An ultrasonic sensor looks out through the front left corner of a robot's cover. Design the piece that holds it and fills the window round it, fitted from inside.

Datum: the window's centre on the outer skin. The cover is 3 mm ABS, with a corner radius of 149 mm there. Its surface faces 45 degrees between ahead and left, and tips up 7 degrees. The window is cut straight in from the robot's left side. Seen from that side it is 37 mm wide and 25 mm high, with 10 mm corners.

The sensor's body is 46 × 20 × 12 mm. Two round faces, 16 mm across and 23 mm apart, stand 6.5 mm out of it. They must look square to the skin and lie just below it. Visible parts match the cover's paint. It is hosed lightly and carries only the 20 g sensor. 200 a year.

The window is cut along one direction and the sensor looks along another, on a wall that curves and leans. Moulding that would need an awkward tool, so the bezel is laser sintered in PA12 and painted like the cover.

A plug fills the window with 0.3 mm all round. Its sides follow the cut, so it slides in from within. Its face copies the skin, 1 mm below it.

Behind the wall a flange of 68 × 32 mm gives the bond area. Its front copies the cover's inside with 0.1 mm for glue. Its back is flat, 9 mm under the skin, and the sensor's body is glued there. The flange is about 6 mm thick in the middle, over 2 mm at its rear end and about 1.4 mm at its front end, where the wall curves away.

The flange is longer at its front end. The cut runs through the wall at a slant, so on the cover's inside the window's front edge lies up to 33.3 mm from the datum, measured along the flange. With 32 mm, which is enough at the rear, the front end would have no wall to bond to over about 11 mm of height, and hose water would get in past the plug. It reaches 36 mm from the datum, and so laps the wall by 2.7 mm.

Two 16.5 mm holes take the sensor's faces, which end 2.5 mm under the skin.

The model, in build123d:

```python
"""Front left bezel, drawn where it stands in the robot: x rearward from the nose, y to the right from the middle, z up from the floor.
The window's centre on the outer skin lies at (78, -205, 255)."""

import functools
import math
from build123d import *

ADD, CUT, KEEP = Mode.ADD, Mode.SUBTRACT, Mode.INTERSECT
LEFT, RIGHT, FRONT, REAR = -1, 1, -1, 1
SIDES, ENDS = (LEFT, RIGHT), (FRONT, REAR)
X, Y, Z = Vector(1, 0, 0), Vector(0, 1, 0), Vector(0, 0, 1)
FAR = 800
BODY = (228, 24, 544, 251, 8, 3.5, 5, 100)
BOW = 900
WALL = 3
BODY_EDGE = ((20, 193), (0, 228), (0, 690))  # inset, height
PANEL_HALF = 100
SONAR_Z, SONAR_TURN, SONAR_WINDOW, SONAR_PITCH, SONAR_HOLE = 255, {FRONT: 45, REAR: 52}, (52, 25), 23, 16.5
FLANGE = (-36, 32, -16, 16)  # front, rear, foot and top from the window's centre; inside the cover the slanting cut reaches 33.3 forward


def sin(degrees):
    return math.sin(math.radians(degrees))


def cos(degrees):
    return math.cos(math.radians(degrees))


def tan(degrees):
    return math.tan(math.radians(degrees))


def at(point, axis=Z, x=None):
    """A place whose own z lies along axis."""
    axis = Vector(axis).normalized()
    x = Vector(x) if x is not None else Y if abs(axis.X) > 0.9 else X
    return Plane(point, x - axis * x.dot(axis), axis).location


def spot(place, *point):
    """Where a piece's own point lies once the piece is placed."""
    return (place * Pos(*point)).position


def outline(*corners):
    """A sketch through corners (u, v) or (u, v, radius)."""
    points, turns, edges = [Vector(*c[:2]) for c in corners], [], []
    for k, (p, corner) in enumerate(zip(points, corners)):
        if len(corner) < 3 or not corner[2]:
            turns.append((p,))
            continue
        a, b = (points[k - 1] - p).normalized(), (points[(k + 1) % len(points)] - p).normalized()
        half, r = math.acos(a.dot(b)) / 2, corner[2]
        turns.append((p + a * r / math.tan(half), p + (a + b).normalized() * (r / math.sin(half) - r), p + b * r / math.tan(half)))
    for turn, following in zip(turns, turns[1:] + turns[:1]):
        if len(turn) == 3:
            edges.append(Edge.make_three_point_arc(*turn))
        if (turn[-1] - following[0]).length > 1e-6:
            edges.append(Edge.make_line(turn[-1], following[0]))
    return Face(Wire(edges))


def oblong(u0, u1, v0, v1, r=0, r1=None):
    """A rectangle with corners of radius r, or r1 at its far end."""
    r1 = r if r1 is None else r1
    return outline((u0, v0, r), (u1, v0, r1), (u1, v1, r1), (u0, v1, r))


def centred(wide, high, r=0, about=(0, 0)):
    return oblong(about[0] - wide / 2, about[0] + wide / 2, about[1] - high / 2, about[1] + high / 2, r)


def disc(d, about=(0, 0)):
    return Pos(*about) * Face(Wire.make_circle(d / 2))


def beside(points, distance):
    """The line that runs at a distance to the left of points."""
    points = [Vector(*p) for p in points]
    lefts = [Z.cross((b - a).normalized()) for a, b in zip(points, points[1:])]
    moved = [p + (m + n) * (distance / (1 + m.dot(n))) for p, m, n in zip(points, lefts[:1] + lefts, lefts + lefts[-1:])]
    return [(p.X, p.Y) for p in moved]


def laid(sketch, axis, level):
    """The sketch square to an axis: its u, v are y, z for "X"; x, z for "Y"; x, y for "Z"."""
    return {"X": Plane.YZ.offset(level), "Y": Plane.XZ.offset(-level), "Z": Plane.XY.offset(level)}[axis] * sketch


def pad(sketch, axis, start, end, mode=ADD, place=Location()):
    """Extrudes a sketch along an axis from start to end."""
    way = spot(place, *{"X": X, "Y": Y, "Z": Z}[axis]) - place.position
    extrude(place * laid(sketch, axis, min(start, end)), abs(end - start), dir=way, mode=mode)


def rounds(d, centres, axis="Z", start=-FAR, end=FAR, mode=ADD, place=Location()):
    """A pattern of round bosses."""
    way = spot(place, *{"X": X, "Y": Y, "Z": Z}[axis]) - place.position
    extrude([place * laid(disc(d, c), axis, min(start, end)) for c in centres], abs(end - start), dir=way, mode=mode)


def holes(d, centres=((0, 0),), axis="Z", start=-FAR, end=FAR, place=Location()):
    """A pattern of holes; a tapped one is drawn at its major diameter."""
    rounds(d, centres, axis, start, end, CUT, place)


def extent(form, z, inset=0):
    """Front, rear and half width of a form at height z, then its corner radius and the corners' run from the ends."""
    level, front, rear, half, *leans, core = form
    fall = [(z - level) * tan(lean) + inset / cos(lean) for lean in leans]
    r = half - fall[2] - core
    return front + fall[0], rear - fall[1], half - fall[2], r, BOW - inset - math.sqrt((BOW - inset - r) ** 2 - core ** 2)


def plan(form, z, inset=0):
    """Straight sides, round corners and bowed ends."""
    front, rear, half, r, run = extent(form, z, inset)
    meet, edges = math.degrees(math.asin(form[7] / (BOW - inset - r))), []
    corner = [(run - r * cos(a), form[7] + r * sin(a)) for a in (90, 45, meet)]
    for way, x in ((1, front), (-1, rear)):
        p = [(x + way * u, way * v) for u, v in (*corner, (0, 0), *((u, -v) for u, v in corner[::-1]), (rear - front - run, -half))]
        edges += [*(Edge.make_three_point_arc(*p[k:k + 3]) for k in (0, 2, 4)), Edge.make_line(p[6], p[7])]
    return Face(Wire(edges))


@functools.cache
def skin(form, edge, wall=0):
    """The outer body of a form, or the room inside its wall."""
    rows = beside(edge, -wall)
    rows = rows[:-1] if edge[-1][1] == edge[-2][1] else rows
    return Solid.make_loft([laid(plan(form, z, inset), "Z", z).outer_wire() for inset, z in rows], ruled=True)


def on_corner(form, z, end, side, turn, inset=0, upright=False):
    """A place on a corner, turn degrees round from the side: z points out of the skin, or, if upright, z up and x inward."""
    front, rear, _, r, run = extent(form, z, inset)
    out = Vector(end * sin(turn), side * cos(turn), 0)
    point = Vector(front + run if end == FRONT else rear - run, side * form[7], z) + out * r
    lean = tan(form[6]) + (tan(form[4 if end == FRONT else 5]) - tan(form[6])) * sin(turn)
    return at(point, Z, -out) if upright else at(point, out + Z * lean, Z.cross(out))


SONARS = {(end, side): on_corner(BODY, SONAR_Z, end, side, SONAR_TURN[end]) for end in ENDS for side in SIDES}


def body_form(wall):
    return skin(BODY, BODY_EDGE, wall)


def sonar_window(end, side, grow=0):
    """The window of a corner sensor as it is routed from the side."""
    wide, high = SONAR_WINDOW[0] * cos(SONAR_TURN[end]) + 2 * grow, SONAR_WINDOW[1] + 2 * grow
    return centred(wide, high, 10 + grow, (SONARS[end, side].position.X, SONAR_Z))


end = FRONT
side = LEFT

place = SONARS[end, side]
with BuildPart() as bezel:
    pad(oblong(*FLANGE, 8), "Z", -9, 0, place=place)
    add(body_form(WALL + 0.1), mode=KEEP)
    with BuildPart():
        pad(sonar_window(end, side, -0.3), "Y", side * PANEL_HALF, side * 300)
        add(body_form(1), mode=KEEP)
        pad(oblong(FLANGE[0] + 1, FLANGE[1] - 1, -20, 20), "Z", -8, 2, KEEP, place)
    holes(SONAR_HOLE, [(-SONAR_PITCH / 2, 0), (SONAR_PITCH / 2, 0)], start=-12, end=3, place=place)

result = bezel.part
```
